It holds the outer ring of an output bearing in its housing, in the dry part of an underwater drive. Distances run rearwards from the bearing's rear face.
- Bearing outer ring: 55 mm outside, about 42 mm inside.
- Housing: stainless steel 316, with an M57 x 1 internal thread that starts 1.5 mm back, behind a relief. The housing may end 6.5 mm back, and nothing may stand out of it.
- Turning inside: a 40 mm nut up to 3.2 mm back, then a gear cup 43.6 mm across from 4.5 mm back, which flexes as it runs.
- Loads: 2.0 kN rearwards from sea pressure on the shaft, steady at full depth, and a tipping moment of 35 N m at the peak.
- It is tightened from behind before the gear cup is fitted, and must come out again for a new bearing.
- Need: 300 a year.

A threaded ring bears all round the bearing and needs no room for screw heads. It stays dry, so free-cutting 303 will do, turned and drilled. Stainless on stainless can gall, and a plain thread can work loose, so the thread gets medium thread lock. That smooths its way in, holds it, and still lets it be unscrewed for a new bearing.

At 5 mm wide it ends at least 1.5 mm inside the housing. The relief and the ring's own 0.6 mm chamfer leave 2.9 mm of engaged thread. With half of that length as metal in shear, 2,000 / (3.14 x 57 x 2.9 x 0.5) is about 8 MPa. Tipping adds 35,000 / (3.14 x 28.5² x 2.9 x 0.5) = 9 MPa, so width isn't set by strength.

The 47 mm bore keeps 1.7 mm clear of the flexing cup and still covers most of the bearing ring's face. Four 2.5 mm holes on a 51.5 mm circle take a pin spanner. They leave 1 mm of wall to the bore and 1.5 mm to the thread's crest. They go right through, and both faces are alike, so the ring can't be fitted the wrong way round.

CAD program (CadQuery, mm):

```python
"""Lock ring. z = 0 is the bearing's rear face, and -z points rearwards."""

import cadquery as cq

SEAM = 0.2
LOCK_D, LOCK_ID, LOCK_W, SPANNER_D = 57, 47, 5, 2.5  # M57 x 1
LOCK_HOLES, LOCK_CIRCLE = 4, 51.5

ring = (
    cq.Workplane("XY")
    .circle(LOCK_D / 2)
    .circle(LOCK_ID / 2)
    .extrude(-LOCK_W)
    .edges("%CIRCLE")
    .edges(cq.selectors.RadiusNthSelector(-1))
    .chamfer(0.6)
    .edges("%CIRCLE")
    .edges(cq.selectors.RadiusNthSelector(0))
    .chamfer(SEAM)
    .faces(">Z")
    .workplane(origin=(0, 0, 0))
    .polarArray(LOCK_CIRCLE / 2, 0, 360, LOCK_HOLES)
    .hole(SPANNER_D)
)

result = ring
```
